A servo link pushes this lever, and the lever moves the top of a model car's shock absorber. It turns on a fixed brass sleeve of 4.45 mm diameter between two lugs 10.6 mm apart, 9° inboard and 17° outboard of the position given here. From the sleeve's axis, the link's eye lies 3 mm outboard and 19.5 mm up, and the shock's eye 15 mm outboard and 20.5 mm up. The link comes from the inboard side, falling 22°; the shock hangs down and outboard, 16° off upright. Both eyes are 6.8 mm across and 3 mm wide, with balls 4 mm wide, bored for M2 screws with 4 mm lock nuts. A blocked wheel puts 123 N into each eye and 107 N on the sleeve. Grit gets everywhere. Yearly need: 500.

Both eyes need support on each side, so the head has two forks with a web between them. Printing in PA12 makes the forks and nut pockets without tooling. The piece lies flat in the printer, which puts the layers in the plane of the load.

It is 10 mm wide, 0.3 mm clear of each lug. The forks are 4.4 mm wide for the 4 mm balls and leave cheeks of 2.8 mm. Hexagonal pockets 1.2 mm deep in the rear cheeks keep the lock nuts from turning.

The pivot bore is reamed to 4.5 mm, and the hub's 4 mm radius leaves 1.75 mm round it. The 107 N over 4.45 x 10 mm is 2.4 MPa, light for nylon on brass. The waist above the hub is about 5 mm across. There the blocked wheel bends it with about 0.7 N m, or 18 MPa with the direct load, under half of PA12's strength. A scoop below the link's fork gives the rod room.

The model, in FreeCAD:

```python
"""Right rocker."""

import math
import FreeCAD as App
import Part
from FreeCAD import Vector

ROCKER_PIVOT, LINK_EYE, SHOCK_TOP = (27.5, 39), (30.5, 58.5), (42.5, 59.5)
LEAD_IN = 0.3
PRINT_EDGE_R = 0.8
ROCKER_WIDTH = 10
ROCKER_HUB_R = 4
ROCKER_HEAD_R = 3.6
FORK_WIDTH = 4.4
CROSS_BORE = 2.1
NUT_POCKET = 4.3
NUT_POCKET_DEPTH = 1.2
ROCKER_BORE = 4.5


def relative(point, origin):
    return (point[0] - origin[0], point[1] - origin[1])


def on_circle(x, y, z, r, angle):
    """The point at an angle in degrees on a circle in the plane at y."""
    a = math.radians(angle)
    return Vector(x + r * math.cos(a), y, z + r * math.sin(a))


def outline(corners, y):
    """A closed face at y through corners (x, z) or (x, z, radius)."""
    points = [Vector(corner[0], y, corner[1]) for corner in corners]
    edges = []
    first = last = None
    for i, corner in enumerate(corners):
        p = points[i]
        start = end = p
        arc = None
        if len(corner) > 2:
            r = corner[2]
            back = (points[i - 1] - p).normalize()
            ahead = (points[(i + 1) % len(points)] - p).normalize()
            half = back.getAngle(ahead) / 2
            start = p + back * (r / math.tan(half))
            end = p + ahead * (r / math.tan(half))
            middle = p + (back + ahead).normalize() * (r / math.sin(half) - r)
            arc = Part.Arc(start, middle, end).toShape()
        if last is None:
            first = start
        else:
            edges.append(Part.LineSegment(last, start).toShape())
        if arc:
            edges.append(arc)
        last = end
    edges.append(Part.LineSegment(last, first).toShape())
    return Part.Face(Part.Wire(edges))


TO_REAR = Vector(0, 1, 0)


def hole(x, y, z, along, d, depth, lead_in):
    """A hole that is cut in a jig after printing or moulding; depth is that of its full diameter."""
    at = Vector(x, y, z)
    countersink = d + 2 * lead_in
    bore = Part.makeCylinder(d / 2, depth, at, along)
    return bore.fuse(Part.makeCone(countersink / 2, 0, countersink / 2, at, along))


ROCKER_LINK, ROCKER_SHOCK = relative(LINK_EYE, ROCKER_PIVOT), relative(SHOCK_TOP, ROCKER_PIVOT)


def rocker_holes():
    return [hole(0, -ROCKER_WIDTH / 2, 0, TO_REAR, ROCKER_BORE, ROCKER_WIDTH + 2, LEAD_IN),
            *[hole(x, -ROCKER_WIDTH / 2, z, TO_REAR, CROSS_BORE, ROCKER_WIDTH + 1, LEAD_IN / 2) for x, z in (ROCKER_LINK, ROCKER_SHOCK)]]


(lx, lz), (sx, sz), hub, head = ROCKER_LINK, ROCKER_SHOCK, ROCKER_HUB_R, ROCKER_HEAD_R

foot_start, foot_middle, foot_end = [on_circle(0, 0, 0, hub, a) for a in (180, 287.5, 395)]
nose_start, nose_middle, nose_end = [on_circle(sx, 0, sz, head, a) for a in (-90, 0, 90)]
foot = Part.Arc(foot_start, foot_middle, foot_end)
nose = Part.Arc(nose_start, nose_middle, nose_end)

upper = Part.BSplineCurve()
upper.interpolate(
    Points=[nose_end, Vector(lx + 2, 0, lz + 4.4), Vector(lx - 3.2, 0, lz + 2.2), Vector(-3.1, 0, 12), foot_start],
    InitialTangent=Vector(-1, 0, 0),
    FinalTangent=Vector(0, 0, -1),
)
lower = Part.BSplineCurve()
lower.interpolate(
    Points=[foot_end, Vector(1.7, 0, 7.5), Vector(3.6, 0, 13), Vector(8.5, 0, 16), nose_start],
    InitialTangent=on_circle(0, 0, 0, 1, 395 + 90),
    FinalTangent=Vector(1, 0, 0),
)

profile = Part.Face(Part.Wire([curve.toShape() for curve in (foot, lower, nose, upper)]))
rocker = profile.translated(Vector(0, -ROCKER_WIDTH / 2, 0)).extrude(Vector(0, ROCKER_WIDTH, 0))
rims = [e for e in rocker.Edges if abs(abs(e.CenterOfMass.y) - ROCKER_WIDTH / 2) < 1e-3]
rocker = rocker.makeFillet(PRINT_EDGE_R, rims)

link_fork = [(lx + 6.3, lz + 8), (lx + 3.4, lz - 4, 3.5), (-6, lz - 5.5), (-6, lz + 8)]
shock_fork = [(sx - 4.4, sz + 8), (sx - 4.4, sz - 2), (sx - 6.5, sz - 8), (sx + 8, sz - 8), (sx + 8, sz + 8)]
for fork in (link_fork, shock_fork):
    rocker = rocker.cut(outline(fork, -FORK_WIDTH / 2).extrude(Vector(0, FORK_WIDTH, 0)))

# scoop under the link
tilt = math.radians(13)
up = Vector(math.sin(tilt), 0, math.cos(tilt))
rocker = rocker.cut(Part.makeCylinder(3.6, 26, Vector(-5.1, 0, lz - 4) - up * 13, up))

# pockets hold the lock nuts
nut_corner_r = NUT_POCKET / 2 / math.cos(math.radians(30))
for x, z in (ROCKER_LINK, ROCKER_SHOCK):
    hexagon = Part.makePolygon([on_circle(x, ROCKER_WIDTH / 2, z, nut_corner_r, 60 * (i % 6)) for i in range(7)])
    rocker = rocker.cut(Part.Face(hexagon).extrude(Vector(0, -NUT_POCKET_DEPTH, 0)))

for chips in rocker_holes():
    rocker = rocker.cut(chips)

result = rocker
Part.show(result)
```
